An extension spring balances each lifting segment of a tool arm. Its front end needs a swivelling anchor, and that is this part. Each arm has two, which makes 240 a year.

Datum is the middle of the pivot axis, which is level and crosswise. Two fixed 10 mm pins come in from the sides, and their tips are 20 mm from the middle. The anchor turns on them in flanged bushes with a 12 mm seat, 8 mm long under a 1 mm flange. The channel around it is 60 mm wide inside.

An M8 screw crosses the axis at right angles and draws the spring up to the anchor. The spring's end plug bears 10 mm from the axis, and the screw's head sits on the opposite side. The pull reaches 2.7 kN, while the segment swings 55 degrees either way. Behind the head there is a wall 20 mm from the axis.

The anchor is a short beam, held at its two ends and pulled in the middle. Square bar gives it flat seats for plug and screw head without milling them. A 20 mm bar puts both faces 10 mm from the axis, as the plug asks, and leaves 4 mm of wall round the 12 mm bush seats.

Each end carries 1.35 kN, about 25 mm from the middle, so the bending is 34 N m. Across the drilled middle the section modulus is about 760 mm³, which gives 45 MPa. Alloy steel 42CrMo4 has ample reserve for a load that changes with every stroke.

The bar is sawn and faced to 57.6 mm. With the two bush flanges it takes 59.6 of the channel's 60 mm. One bore is reamed right through, so both bushes share an axis. An 8.5 mm hole crosses it for the screw. The pins stop 20 mm from the middle and never meet that screw. The bore's mouths are chamfered for pressing.

The model, in build123d:

```python
"""Spring axle. It swivels about y on the two fixed pins, the trunnions; the draw screw passes along z."""

from build123d import *

LINK_ROOM = 30
TRUNNION_D = 10
PIVOT_BUSH = (TRUNNION_D, 12, 8, 18, 1)
END_PLAY = 0.1
AXLE_W = 20
AXLE_HALF = LINK_ROOM - PIVOT_BUSH[4] - 2 * END_PLAY
DRAW_HOLE = 8.5


def lead_in(part, diameter, size=0.5):
    """The mouths of all bores of that diameter, for a chamfer."""
    rims = [e for e in part.edges().filter_by(GeomType.CIRCLE) if e.is_closed and abs(e.radius - diameter / 2) < 1e-3]
    flats = part.faces().filter_by(GeomType.PLANE)
    return [e for e in rims if any(e.is_same(inner) for face in flats for wire in face.inner_wires() for inner in wire.edges())], size


with BuildPart() as part:
    Box(AXLE_W, 2 * AXLE_HALF, AXLE_W)
    with Locations(Plane.XZ):
        Hole(PIVOT_BUSH[1] / 2)
    chamfer(*lead_in(part, PIVOT_BUSH[1]))
    Hole(DRAW_HOLE / 2)

result = part.part
```
